- Ends a row of three AAA cells in a toy and passes their current to a soldered wire. One copy meets a cell's plus pip; the other carries a coil spring, 4.6 mm inside, for the minus end.
- Datum: the foot of its slot in the plastic bay. The cell's axis lies 4.9 mm above it.
- Slot: 9.2 mm wide, 0.55 mm thick, 10.4 mm deep, open at the top.
- Lips in front of the slot leave an opening 7.2 mm wide. Their front lies 1.1 mm before the contact's face.
- A pip stands at least 0.8 mm proud and must touch; the flat foot of a reversed cell must not.
- Below the slot a passage 3.4 mm wide leads through a 1.9 mm floor to the wire, 26 AWG.
- Current: up to 1.2 A. Damp hands and old cells are to be expected.
- 200,000 a year.

At 200,000 a year a flat stamping is the cheapest shape that does all this. Brass C260 conducts, forms and solders well, and nickel plating protects it from damp and leaking cells.

The plate is 9 × 10.2 × 0.5 mm and slides into the slot, where the lips hold its edges. A pressed dimple, 0.6 mm high, sits on the cell's axis. It stays 0.5 mm behind the lips: a 0.8 mm pip reaches it, while a flat foot stops on the plastic. The dimple is 3.4 mm across at its base, so it also centres the spring, and one shape serves both ends.

A tag 3 mm wide runs 4.6 mm down and stands 2.7 mm out of the floor. The wire goes through its 0.9 mm hole. Once soldered, the wire also keeps the plate from sliding out.

CAD program (CadQuery, mm):

```python
"""End contact. The wire that is soldered through its tag keeps it in."""

import cadquery as cq

CELL_Y = 16.9
DIMPLE_D = 2.2
DIMPLE_HIGH = 0.6
CONTACT_T = 0.5
CONTACT_WIDE = 9
CONTACT_Y = (12, 22.2)
CONTACT_TAG = (3, 4.6)
CONTACT_HOLE = (-3.1, 0.9)  # in the solder tag: place and diameter

high = CONTACT_Y[1] - CONTACT_Y[0]
half = CONTACT_TAG[0] / 2
reach = CONTACT_TAG[1]

# A contact plate in its flat: x along the cells' row, y from the bay's floor to its mouth, and a tag that reaches through that floor.
tag = (
    cq.Workplane("XY")
    .moveTo(-half, -reach)
    .lineTo(half, -reach)
    .lineTo(half, high / 2)
    .lineTo(-half, high / 2)
    .close()
    .extrude(CONTACT_T)
)
plate = (
    cq.Workplane("XY")
    .center(0, high / 2)
    .rect(CONTACT_WIDE, high)
    .extrude(CONTACT_T)
    .edges("|Z")
    .fillet(0.8)
    .union(tag)
    .edges("|Z")
    .edges(cq.selectors.BoxSelector((-half - 0.1, -0.1, -0.1), (half + 0.1, 0.1, CONTACT_T + 0.1)))
    .fillet(0.3)
    .faces(">Z")
    .workplane(origin=(0, 0, 0))
    .center(0, CONTACT_HOLE[0])
    .hole(CONTACT_HOLE[1])
)

# Each dimple meets a cell's pip or centres a spring.
r = DIMPLE_D / 2
dimple = (
    cq.Workplane("XZ", origin=(0, CELL_Y - CONTACT_Y[0], 0))
    .polyline([(0, 0), (r + DIMPLE_HIGH, 0), (r, DIMPLE_HIGH), (0, DIMPLE_HIGH)])
    .close()
    .revolve(360, (0, 0), (0, 1))
)

result = plate.union(dimple.translate((0, 0, CONTACT_T))).cut(dimple)
```
